Two screw holes of 4.8 mm in a toy robot's chest have to be hidden by a black panel that service staff can remove with a suction cup, leaving no pry marks. It must stay on when the robot falls.

Datum: the floor of the chest's recess, x from the middle, y up from the waist seam. The recess is 1.3 deep, with corners (±28.1, 39.3), (±27.8, 22), (±26.6, 13.5), (±17, 13.5), (±10, 21.2), rounded to radii of 4.1, 20.1, 3.6, 2.1 and 1.4 in that order. The screw holes are at (±24, 22.5).

Two slots go back from the floor, from x = 13.2 to 15.1 on each side and from y = 29.7 to 36.3. Each has a catching edge on its outer side, 7 mm behind the floor. There is free room behind that for 3 mm.

A microphone's duct, 1.9 wide, opens at (−21.4, 29.4) and must not be closed. Pull-off force: about 20 N. Indoor use; 20,000 a year.

A suction cup can pull only straight and not very hard, so the hooks have to let go by themselves. The panel is moulded in ABS, which bends enough for that, with both hooks in one piece with it.

Each hook is 6 mm wide, 1 thick and 6.9 long to its barb of 0.6. The slot gives 0.1 of room, so the barb, 7.5 from the root, bends in by 0.5. That strains the root by 1.5 × 1 × 0.5 / 7.5² = 1.3% and takes about 4 N sideways at each hook. The barb's holding face slopes at 45°, and with friction of 0.4 the two together release at about 19 N. The barbs are undercuts, so two slides form them.

The plate is 1.5 mm thick and stands 0.2 proud of the recess, with a 0.35 chamfer round its face. A hole of 0.8 mm over the duct lets sound in and hardly shows.

CAD program (build123d, mm):

```python
"""Chest panel."""

import math
from functools import cache
from build123d import *

PANEL = [(28, 39.2, 4), (27.7, 22, 20), (26.5, 13.6, 3.5), (17, 13.6, 2), (10, 21.3, 1.5)]
PANEL_T, HOOK, HOOK_W, HOOK_T, HOOK_L, BARB = 1.3, (15, 33), 6, 1, 7, 0.6  # two hooks behind the chest panel
MIC = (-21.4, 29.4)
MIC_HOLE = 0.8


def sin(degrees):
    return math.sin(math.radians(degrees))


def cos(degrees):
    return math.cos(math.radians(degrees))


def shape(corners):
    """A closed outline through (x, y) or (x, y, radius) corners."""
    if sum(a[0] * b[1] - a[1] * b[0] for a, b in zip(corners, [*corners[1:], corners[0]])) < 0:
        corners = corners[::-1]
    spots, runs, edges = [Vector(*c[:2]) for c in corners], [], []
    for k, (corner, here) in enumerate(zip(corners, spots)):
        back, on = (spots[k - 1] - here).normalized(), (spots[(k + 1) % len(spots)] - here).normalized()
        r, half = corner[2] if len(corner) > 2 else 0, back.get_angle(on) / 2
        run = r * cos(half) / sin(half)
        runs.append((here + back * run, here + (back + on).normalized() * (r / sin(half) - r), here + on * run, r))
    for (start, middle, end, r), following in zip(runs, [*runs[1:], runs[0]]):
        if r:
            edges.append(Edge.make_three_point_arc(start, middle, end))
        edges.append(Edge.make_line(end, following[0]))
    return Face(Wire(edges))


def disc(d, x=0, y=0):
    return Face(Wire.make_circle(d / 2, Plane((x, y, 0))))


def both_sides(half):
    """The corners of a right half, and their mirror images."""
    return [*half, *((-c[0], *c[1:]) for c in reversed(half))]


def prism(outline, z0, z1, draft=0, on=Plane.XY):
    """The outline extruded from z0 to z1 over a plane; it narrows on the way by the draft."""
    with BuildPart() as part:
        extrude(outline, amount=abs(z1 - z0), dir=(0, 0, 1), taper=draft)
        if z1 < z0:
            mirror(about=Plane.XY, mode=Mode.REPLACE)
    return on.offset(z0).location * part.solid()


def pad(outline, z0, z1, draft=0, on=Plane.XY):
    add(prism(outline, z0, z1, draft, on))


def holes(d, spots, z0, z1, draft=0, on=Plane.XY):
    add([prism(disc(d, *spot), z0, z1, draft, on) for spot in spots], mode=Mode.SUBTRACT)


def plane(origin, x_dir, z_dir):
    return Plane(origin=origin, x_dir=x_dir, z_dir=z_dir)


ALONG_Y = plane((0, 0, 0), (0, 0, 1), (0, 1, 0))  # sketch axes z, x


def panel(outline):
    """A black panel; z = 0 is its back."""
    with BuildPart() as part:
        pad(shape(both_sides(outline)), 0, PANEL_T + 0.2, 2)
        chamfer(part.edges().group_by(Axis.Z)[-1], 0.35)
    return part.part


@cache
def make_chest_panel():
    """Hides the chest's two screws; its hooks let go at about 20 N, so that a suction cup lifts it off."""
    x, ramp = HOOK[0], 0.1 - HOOK_L
    hook = [(0, x - HOOK_T), (0, x), (ramp, x), (ramp - BARB, x + BARB), (ramp - BARB - 0.3, x + BARB), (ramp - 2, x - 0.2), (ramp - 2, x - HOOK_T + 0.15)]
    with BuildPart() as part:
        add(panel(PANEL))
        for side in (-1, 1):
            pad(shape([(z, side * across) for z, across in hook]), HOOK[1] - HOOK_W / 2, HOOK[1] + HOOK_W / 2, on=ALONG_Y)
        holes(MIC_HOLE, [MIC], 0, PANEL_T + 0.2)
    return part.part


result = make_chest_panel()
```
